The last pinion of a servo train drives the output wheel: 29 teeth, module 0.4, profile shift -0.4, at 7.8 mm centres and 2.9 : 1. A jam puts 0.74 N m on that wheel. Measured from the deck's thrust face, the output wheel lies from 0.1 to 3.0 and can float up by 0.15, and a cover's thrust face limits the pinion at 5.1. It turns on a fixed pin of 1.49 mm. A steel wheel, 10.3 mm across, sits on the same axis above 3.3 and brings in the torque; it is made separately, and must neither slip nor drop onto the output wheel. Play at the output counts, so the fit on the pin matters. Plan for 20,000 a year, greased.

Stall gives 0.74 / 0.0058 = 128 N at the teeth. Ten teeth at module 0.4 with a 2.9 mm mesh see about 370 MPa, so the pinion is 16MnCr5, hobbed and case hardened. A shift of +0.4 thickens the roots and leaves 0.9 mm of steel between them and the bore.

The bore is broached to 1.5 mm, 0.01 over the pin, because any play here shows at the output. The pinion is 4.9 mm long and so has 0.2 mm of end play between the thrust faces.

Its upper 1.6 mm is turned down from 5.12 to 4.4 mm over the teeth. The wheel's bore has matching gaps and is pressed on by 0.01 mm: the press centres it, while ten teeth carry 0.255 N m at about 20 MPa. The step under the stub keeps the wheel up, 0.3 mm clear of the output wheel, or 0.15 mm when the output shaft floats up.

The part in CadQuery (millimetres):

```python
"""Fourth pinion, drawn upside down: z = 0 is its upper end, where the stub is."""

import math
import cadquery as cq

PINION_TEETH, SHIFT, PRESSURE_ANGLE = 10, 0.4, 20
FINE, COARSE = 0.3, 0.4  # the first meshes would be 0.2 to 0.25, but the finest hob is 0.3
PINION_THINNING = 0.005
GEAR_BORE = 1.5
FOURTH_L = 4.9
FOURTH_FACE = 1.6
STUB_D = {FINE: 3.3, COARSE: 4.4}  # a pinion's teeth are turned down to this where they key into its wheel
FINE_LEAD_IN = 0.1


def polar(radius, angle):
    return radius * math.cos(angle), radius * math.sin(angle)


def tip_radius(module, teeth, shift):
    return module * (teeth / 2 + 1 + shift)


def gear_outline(module, teeth, shift, tip, thinning=PINION_THINNING):
    """Involute spur teeth, the first on +x; tip cuts them short."""
    pressure = math.radians(PRESSURE_ANGLE)
    pitch = module * teeth / 2
    base = pitch * math.cos(pressure)
    root = pitch - module * (1.25 - shift)
    middle = (base + tip) / 2

    def flank(radius, side, turn):
        roll = math.acos(min(base / radius, 1))
        half = (math.pi / 2 + 2 * shift * math.tan(pressure)) / teeth - thinning / (2 * pitch)
        return polar(radius, turn + side * (half + math.tan(pressure) - pressure - math.tan(roll) + roll))

    step = 2 * math.pi / teeth
    outline = cq.Workplane("XY").moveTo(*flank(root, -1, 0))
    for tooth in range(teeth):
        turn = tooth * step
        outline = (
            outline.lineTo(*flank(base, -1, turn))
            .threePointArc(flank(middle, -1, turn), flank(tip, -1, turn))
            .threePointArc(polar(tip, turn), flank(tip, 1, turn))
            .threePointArc(flank(middle, 1, turn), flank(base, 1, turn))
            .lineTo(*flank(root, 1, turn))
            .threePointArc(polar(root, turn + step / 2), flank(root, -1, turn + step))
        )
    return outline.close()


def turned(*corners):
    """A body of revolution about z through (radius, z) corners."""
    return cq.Workplane("XZ").polyline(corners).close().revolve(360, (0, 0, 0), (0, 1, 0))


def pinion_profile(module, length, stub):
    """The (radius, z) corners of a pinion's turned blank, from its stub end at z = 0."""
    tip = tip_radius(module, PINION_TEETH, SHIFT)
    start = STUB_D[module] / 2
    return [
        (start - FINE_LEAD_IN, 0),
        (start, FINE_LEAD_IN),
        (start, stub),
        (tip, stub),
        (tip, length - FINE_LEAD_IN),
        (tip - FINE_LEAD_IN, length),
    ]


module = COARSE
length = FOURTH_L
stub = FOURTH_FACE
bore = GEAR_BORE

blank = turned((bore / 2, 0), *pinion_profile(module, length, stub), (bore / 2, length))

result = (
    gear_outline(module, PINION_TEETH, SHIFT, tip=tip_radius(module, PINION_TEETH, SHIFT + 0.1))
    .extrude(length)
    .intersect(blank)
)
```
